Guide rollers steer a rail robot's bogies along the beam's web, and each turns on an upright post; a robot has eight, so 480 are needed a year, for wet and dusty air. From the top of the steel block that carries it, which is tapped M10 on the axis, a 6202 bearing (15 × 35 × 11 mm) must sit with its underside at 24 mm. On the bearing lies the roller's 3 mm lip, with a 26 mm bore, and a 30 mm washer above must keep the roller on without touching it; a side knock pushes the bearing with 730 N.

The post is a spacer with a journal, clamped by one M10 screw through its 10.2 mm bore. It is turned from 304 bar, which needs only passivation against the wet.

A 20 mm foot carries the bearing at 24 mm. The journal, 15.01 mm, holds the inner ring by a press fit. It ends at 38.5 mm: 11 for the bearing, 3 for the roller's lip, and 0.5 so that the washer on top stays clear of the lip.

The side knock bends the foot with 730 × 29.5 mm = 21.5 N m. A screw tension of 15 kN keeps the foot shut up to 46 N m. More isn't wanted: on the journal's chamfered end 15 kN already gives 15 000/77 = 195 MPa, near the steel's yield of about 210.

The model, in build123d:

```python
"""Roller post."""

from functools import cache
from build123d import *

BEARINGS = {6004: (20, 27, 42, 12), 6202: (15, 21.4, 35, 11), 6204: (20, 28.6, 47, 14),  # bore, inner ring, outside, width
            6804: (20, 23.8, 32, 7), 6904: (20, 25.6, 37, 9), 32007: (35, 49, 62, 18)}
JOURNAL = {number: size[0] + (-0.01 if number == 6204 else 0.01) for number, size in BEARINGS.items()}  # g6, k6
BLOCK_Z = (28, 64)
ROLLER_BEARING_Z = 88
ROLLER_LIP = 3
ROLLER_FLOAT = 0.5


def outline(*corners, on=Plane.XY):
    """A closed sketch through corners (x, y), or (x, y, r) for a radius; a negative r is a chamfer."""
    if sum(a[0] * b[1] - a[1] * b[0] for a, b in zip(corners, corners[1:] + corners[:1])) < 0:
        corners = corners[::-1]
    with BuildSketch(on) as sketch:
        Polygon(*[c[:2] for c in corners], align=None)
        for x, y, r in (c for c in corners if len(c) == 3 and c[2]):
            (fillet if r > 0 else chamfer)(sketch.vertices().sort_by_distance((x, y, 0))[0], abs(r))
    return sketch.sketch


def half_section(*corners):
    """The section of a round piece: corners (diameter, z), or (diameter, z, chamfer); a negative chamfer is a radius."""
    return outline(*[(c[0] / 2, c[1], -c[2] if len(c) == 3 else 0) for c in corners], on=Plane.XZ)


@cache
def make_roller_post():
    shoulder = ROLLER_BEARING_Z - BLOCK_Z[1]
    top = shoulder + BEARINGS[6202][3] + ROLLER_LIP + ROLLER_FLOAT
    with BuildPart() as part:
        revolve(half_section((10.2, 0), (20, 0, 0.5), (20, shoulder), (JOURNAL[6202], shoulder), (JOURNAL[6202], top, 0.4), (10.2, top)), Axis.Z)
    return part.part


result = make_roller_post()
```
